Design the lower half of a drone's battery pod. It carries the pack and comes off with it, without tools.

Datum: the boom's axis; x forward, y left, z up.

- Pack: 137 x 44 x 40 mm, 0.56 kg, 15 N downward in a hard landing.
- The pod's upper half ends at z = -20.5, 53 mm wide. It has four fingers that point aft, at x = 150 and 274, y = ±22.5 to 24.7, with ledges at z = -24. A notch in its left wall spans x = 136.5 to 141.8, up to z = -16. An M3 thread along x lies at y = 15, z = -26.5, in a face at x = 112.5. The boom is 22 mm across; below it the upper half's rear wall, at x = 107, is open over the same width, and the tub should fill most of this gap without touching the boom.
- A rubber foot, 10 mm across, goes under x = 291. Harder landings end on it, and their force must reach the motor fork above, not the pack. The fork's plates end at z = -17.5, at y = -19.5 to -14.5 and 3 to 7.
- Cooling air must leave at the rear.
- The ground is about 100 mm below the axis when the loaded aircraft stands.
- 200 a year.

The user should slide the tub forward onto the fingers and hear it lock. Sintered PA12 suits this: it bends enough for a built-in spring, and hooks and undercuts cost nothing.

The shell has 1.4 mm walls and a rounded outside, with its floor at z = -69. Four lugs inside the rim rest on the fingers' ledges after 7 mm of travel. A 10 mm wide tongue, slit free from the left wall down to z = -40, carries a barb that snaps into the notch. Its holding face is square, so a pull aft doesn't press it out. A boss at the rear takes a captive thumb screw as a second lock.

Ribs centre the pack, and a strap passes through two slots in the floor. In front of the pack a 2 mm bulkhead rises from the foot. Two short posts on it stop 0.5 mm under the fork's plates, so a hard landing passes the pack by. Four slots in the rear floor let the air out. Above them a tab rises to 0.5 mm under the boom and fills two thirds of the gap in the upper half's rear wall; the corners beside the boom stay open.

CAD program (CadQuery, mm):

```python
"""Pod tub. The pack's cassette: it hangs on the pod top's four hooks. Its catch snaps in as it slides home, and a captive thumb screw takes up the play."""

import cadquery as cq

FOOT_D = 10
POD_FOOT_X = 291
RIB = 1.2
PLAY = 0.3
M3_CLEAR = 3.4
BOOM_D = 22
FRONT = dict(at=(290, -6), half=20, wall_y=7)  # the motor fork, about its pivot
FORK_H = 23
IDLER_T = 5
WALL_T = 4
SIDE_GAP = 0.5
POD_SIDE = [(105, -39, 20), (148, -69, 25), (297, -69, 20), (322, -34, 34), (303, 15, 14), (136, 15, 20), (105, 0, 5)]
POD_PLAN, POD_NOSE = [(107, 26.5, 18), (299, 26.5, 6), (313, 15, 14)], (317, 0, 16)
POD_SECTION = [(26.4, -68.9, 7), (26.4, -12, 8), (14, 14.9, 8)]
POD_WALL, POD_SPLIT, SLIDE_PLAY = 1.4, -21, 0.5
VENT_X, VENT_Y, VENT_W = (114, 140), (-12, -4, 4, 12), 4  # the cooling air leaves here
HOOK_X = (150, 274)
HOOK_Y = (22.5, 24.7)
HOOK_L = 6
TUB_LUG_H = 3
TUB_SLIDE = 7
CATCH_X, CATCH_ROOT, CATCH_SLIT = (131, 141), -40, 0.8  # a sprung tongue of the tub's left wall
BARB_L, BARB_HEEL, BARB_Z, BARB_BACK = 4, -28, (-19.3, -16), 1.7  # about 3 N on the tongue's rib frees it
LOCK_AT = (15, -26.5)
LOCK_X = (106.5, 112.5, 118)
LOCK_WASHER = (6, 2.95, 0.5)
PACK_X = 220.5
PACK_Z = -66
PACK_SIZE = (137, 44, 40)
PACK_STRAP = (172, 188)
STRAP_SLOT_Y = 17.5
PACK_RIBS = (162, 254)
PACK_RIB_Z = -32
BULKHEAD_T = 2


def block(xs, ys, zs):
    size = [abs(b - a) for a, b in (xs, ys, zs)]
    return cq.Workplane("XY").box(*size).translate((sum(xs) / 2, sum(ys) / 2, sum(zs) / 2))


def x_prism(points, xs):
    """Extrudes a polygon drawn in (y, z) along x."""
    return cq.Workplane("YZ", origin=(xs[0], 0, 0)).polyline(points).close().extrude(xs[1] - xs[0])


def around(middle, size):
    return (middle - size / 2, middle + size / 2)


def idler_face(unit):
    return -unit["half"] + SIDE_GAP


def pod_view(view, corners, wall):
    """A long prism through corners (u, v, radius), drawn in by wall."""
    prism = cq.Workplane(view).workplane(offset=-400).polyline([c[:2] for c in corners]).close()
    if wall:
        prism = prism.offset2D(-wall)
    prism = prism.extrude(800)
    plane = cq.Plane.named(view)
    for u, v, radius in corners:
        corner = plane.toWorldCoords((u, v)).toTuple()
        prism = prism.edges(cq.selectors.NearestToPointSelector(corner)).fillet(radius - wall)
    return prism


def pod_body(wall=0):
    plan = [(x, -y, r) for x, y, r in POD_PLAN] + [POD_NOSE] + POD_PLAN[::-1]
    section = POD_SECTION + [(-y, z, r) for y, z, r in POD_SECTION[::-1]]
    return (
        pod_view("XZ", POD_SIDE, wall)
        .intersect(pod_view("XY", plan, wall))
        .intersect(pod_view("YZ", section, wall))
    )


outer, bottom = POD_SECTION[0][:2]
inner = outer - POD_WALL
pack_x = around(PACK_X, PACK_SIZE[0] + 1)
bulkhead = (pack_x[1], pack_x[1] + BULKHEAD_T)

room = pod_body(POD_WALL)
for side in (1, -1):
    room = room.cut(block((pack_x[0] - 1.5, pack_x[0]), (side * 15, side * 30), (-80, -42)))
    for x in PACK_RIBS:
        room = room.cut(block(around(x, 2 * RIB), (side * (PACK_SIZE[1] / 2 + PLAY), side * 30), (-80, PACK_RIB_Z)))
    for x in HOOK_X:
        room = room.cut(block((x - HOOK_L - SLIDE_PLAY, x - SLIDE_PLAY), (side * HOOK_Y[0], side * 30), (POD_SPLIT - TUB_LUG_H, 0)))
room = room.cut(block(bulkhead, (-30, 30), (-80, 0)))

tub = (
    pod_body()
    .union(cq.Workplane("XY", origin=(POD_FOOT_X, 0, bottom)).circle((FOOT_D + 2) / 2).extrude(5))
    .cut(room)
    .cut(block((90, 340), (-40, 40), (POD_SPLIT, 40)))
)
for side in (1, -1):
    for x in HOOK_X:  # the rim's lead-in for the hook
        lead_in = [(side * (inner - 0.4), POD_SPLIT - 2), (side * (inner + 0.6), POD_SPLIT), (side * (inner - 0.4), POD_SPLIT)]
        tub = tub.cut(x_prism(lead_in, (x, x + HOOK_L + TUB_SLIDE + 2)))
    tub = tub.cut(block((PACK_STRAP[0] - 0.5, PACK_STRAP[1] + 0.5), (side * STRAP_SLOT_Y, side * (STRAP_SLOT_Y + 1.5)), (-80, PACK_Z)))
for ys in ((idler_face(FRONT), idler_face(FRONT) + IDLER_T), (FRONT["wall_y"] - WALL_T, FRONT["wall_y"])):  # a hard landing passes from the pad into the fork, past the pack
    tub = tub.union(block(bulkhead, ys, (POD_SPLIT, FRONT["at"][1] - FORK_H / 2 - SLIDE_PLAY)))

slit_top = POD_SPLIT + 2
slits = (
    cq.Workplane("XZ", origin=(0, 30, 0))
    .pushPoints([(x, (CATCH_ROOT + slit_top) / 2) for x in (CATCH_X[0] - CATCH_SLIT / 2, CATCH_X[1] + CATCH_SLIT / 2)])
    .slot2D(slit_top - CATCH_ROOT, CATCH_SLIT, 90)
    .extrude(30 - (inner - 1))
)
tub = tub.cut(slits)
heel, back = BARB_HEEL, inner - BARB_BACK
barb = [(inner, heel), (outer, heel), (outer, BARB_Z[0]), (inner - 2 * PLAY, BARB_Z[1]), (back, BARB_Z[1]), (back, POD_SPLIT - 3)]
tub = tub.union(x_prism(barb, (CATCH_X[1] - BARB_L, CATCH_X[1])))  # its slope leads in upward; the face that holds is square
tub = tub.union(x_prism([(outer, heel + 2), (outer + 1, heel + 3), (outer + 1, POD_SPLIT - 2), (outer, POD_SPLIT - 1)], CATCH_X))  # for the thumb

half, top = (BOOM_D - PLAY) / 2, -BOOM_D / 2 - SLIDE_PLAY
tongue = [(-half, POD_SPLIT - 1), (half, POD_SPLIT - 1), (half, POD_SPLIT), (half - 2, top), (2 - half, top), (-half, POD_SPLIT)]
tub = tub.union(x_prism(tongue, (POD_PLAN[0][0], POD_PLAN[0][0] + POD_WALL)))

vents = (
    cq.Workplane("XY", origin=(0, 0, -80))
    .pushPoints([(sum(VENT_X) / 2, y) for y in VENT_Y])
    .slot2D(VENT_X[1] - VENT_X[0], VENT_W)
    .extrude(80 - 38)
)
tub = tub.cut(vents)

lock_start = cq.Workplane("YZ", origin=(LOCK_X[0], *LOCK_AT))
lock_end = cq.Workplane("YZ", origin=(LOCK_X[1], *LOCK_AT))
tub = (
    tub.union(lock_start.circle((LOCK_WASHER[0] + 4) / 2).extrude(LOCK_X[1] - LOCK_X[0], combine=False))
    .cut(cq.Workplane("YZ", origin=(LOCK_X[0], *LOCK_AT)).circle(M3_CLEAR / 2).extrude(10))
    .cut(lock_end.circle((LOCK_WASHER[0] + 0.6) / 2).extrude(-1.5))
)

result = tub
```
